This block closes the left end of a 10 mm bore air cylinder and bolts it to the machine. Datum: the tube's axis in the outer face, x toward the tube, y toward the machine plate, z up.

- Machine plate at y = 14. Screws at x = 4, z = ±7, either M3 cap screws from the front or M4 from behind.
- Air through an M5 fitting on the axis, or from the top at x = 9. Up to 1.05 MPa.
- A bonded-in spigot: shank 5.95 diameter, 2 long, behind a 12 mm flange whose back sits at x = 12.
- A ring with M20 x 1 thread from x = 14.8 to 17.5 and its inner end at 12.4. It pulls with 500 N.
- A rail against z = -13: M3 screws at x = 9, y = 8.5 and -6, reaching 6.7 in. An M2.5 set screw at x = 13.4, y = -2.6 locks the ring from below.
- The slider can run in to x = 17.55.

3,000 a year.

Four faces carry threads and the inner end carries a concentric recess, so I start from 6061 bar, turn the recess, mill the rest and nickel-plate it. The block is 17.5 long, just short of the slider's furthest run, and 25 x 26 across.

The recess is 12 mm in from the outer face, with 3.5 mm of M20 x 1 at its mouth and a 6 mm seat for the spigot's shank. That leaves 0.05 mm on diameter for the bond. Air runs along the axis through a 4.2 drilling, and the top port meets it at x = 9.

Each mounting hole serves both screws: 3.5 clear through with a 6.5 counterbore in front, and tapped M4 for 6 mm at the machine plate.

The most loaded thin wall is the front one beside the M20 thread, 1 mm thick. The ring's 500 N gives 500 x tan 30° / 2π = 46 N of hoop pull, about 17 MPa over 2.7 mm of engaged thread.

CAD program (build123d, mm):

```python
"""Left end block. Origin on the tube's axis in the outer face; the tube leaves toward +X."""

import math
from build123d import *

SMALL_LEAD_IN = 0.2
M2_5, M3, M4, M5, M20_FINE = (2.5, 0.45, 2.05), (3, 0.5, 2.5), (4, 0.7, 3.3), (5, 0.8, 4.2), (20, 1, 18.9)
DRILL_POINT = 140
BLOCK_L, BLOCK_W, BLOCK_H, BLOCK_CHAMFER = 17.5, 25, 26, 0.5
BASE_Y = 14  # tube axis to mounting face
FRONT_Y = BASE_Y - BLOCK_W
MID_Y = BASE_Y - BLOCK_W / 2
GROOVE_Y = 8.5  # one rail screw lies in this plane
MOUNT_X, MOUNT_PITCH, MOUNT_D, MOUNT_THREAD_L = 4, 14, 3.5, 6  # M3 bolts from the front, or M4 from the mounting face
CBORE_D, MOUNT_CBORE_L = 6.5, 3.2  # for ISO 4762 M3 heads
PORT_X, PORT_THREAD_L, CROSS_DRILL_L = 9, 6, 12.5  # air ports M5 x 0.8
RECESS_FLOOR, RECESS_THREAD_L = 12, 3.5
SPIGOT_SEAT_D = 6
SPIGOT_SEAT_L = 2.3
SET_SCREW_X, SET_SCREW_Y = 13.4, -2.6  # locks the ring; it goes in through the rail
SET_THREAD_L = 5
SET_DRILL_L = 6
RAIL_SCREW_X = 9
RAIL_SCREW_Y = (GROOVE_Y, -6)
RAIL_THREAD_L, RAIL_DRILL_L = 7.5, 9
PLUG_THREAD_L = 7


def point_length(d):
    return d / 2 / math.tan(math.radians(DRILL_POINT / 2))


def lathe(*points):
    """A half section of (diameter, z) points, ready to revolve about Z."""
    with BuildSketch(Plane.XZ, mode=Mode.PRIVATE) as section:
        with BuildLine():
            Polyline([(d / 2, z) for d, z in points], close=True)
        make_face()
    return section.sketch


def tapped_hole(size, thread_l, drill_l):
    """A blind tapped hole with its chamfer and drill point, entering at z = 0 toward -Z."""
    d, _, core = size
    with BuildPart(mode=Mode.PRIVATE) as hole:
        revolve(lathe((0, 0), (d + 2 * SMALL_LEAD_IN, 0), (d, -SMALL_LEAD_IN), (d, -thread_l), (core, -thread_l), (core, -drill_l), (0, -drill_l - point_length(core))), Axis.Z)
    return hole.part


def block_section():
    with BuildSketch(mode=Mode.PRIVATE) as section:
        with Locations((MID_Y, 0)):
            Rectangle(BLOCK_W, BLOCK_H)
        chamfer(section.vertices(), BLOCK_CHAMFER)
    return section.sketch


d, _, core = M20_FINE
thread_end, seat_end = BLOCK_L - RECESS_THREAD_L, RECESS_FLOOR - SPIGOT_SEAT_L
with BuildPart() as block:
    extrude(Plane.YZ * block_section(), BLOCK_L)
    # Recess for the attachment ring, M20 x 1, and the spigot's seat
    recess = lathe((0, seat_end), (SPIGOT_SEAT_D, seat_end), (SPIGOT_SEAT_D, RECESS_FLOOR - SMALL_LEAD_IN), (SPIGOT_SEAT_D + 2 * SMALL_LEAD_IN, RECESS_FLOOR),
                   (core, RECESS_FLOOR), (core, thread_end), (d, thread_end), (d, BLOCK_L), (0, BLOCK_L))
    revolve(Plane.YZ * recess, Axis.X, mode=Mode.SUBTRACT)
    # Air way: axial port and cross port
    with Locations(Plane((0, 0, 0), z_dir=(-1, 0, 0))):
        add(tapped_hole(M5, PORT_THREAD_L, RECESS_FLOOR), mode=Mode.SUBTRACT)
    with Locations((PORT_X, 0, BLOCK_H / 2)):
        add(tapped_hole(M5, PLUG_THREAD_L, CROSS_DRILL_L), mode=Mode.SUBTRACT)
    # Mounting holes
    heights = (-MOUNT_PITCH / 2, MOUNT_PITCH / 2)
    with Locations(*[Plane((MOUNT_X, FRONT_Y, z), z_dir=(0, -1, 0)) for z in heights]):
        CounterBoreHole(MOUNT_D / 2, CBORE_D / 2, MOUNT_CBORE_L)
    with Locations(*[Plane((MOUNT_X, BASE_Y, z), z_dir=(0, 1, 0)) for z in heights]):
        add(tapped_hole(M4, MOUNT_THREAD_L, 2 * MOUNT_THREAD_L), mode=Mode.SUBTRACT)
    # Rail screws, and the set screw that locks the ring
    with Locations(*[Plane((RAIL_SCREW_X, y, -BLOCK_H / 2), z_dir=(0, 0, -1)) for y in RAIL_SCREW_Y]):
        add(tapped_hole(M3, RAIL_THREAD_L, RAIL_DRILL_L), mode=Mode.SUBTRACT)
    with Locations(Plane((SET_SCREW_X, SET_SCREW_Y, -BLOCK_H / 2), z_dir=(0, 0, -1))):
        add(tapped_hole(M2_5, SET_THREAD_L, SET_DRILL_L), mode=Mode.SUBTRACT)

result = block.part
```
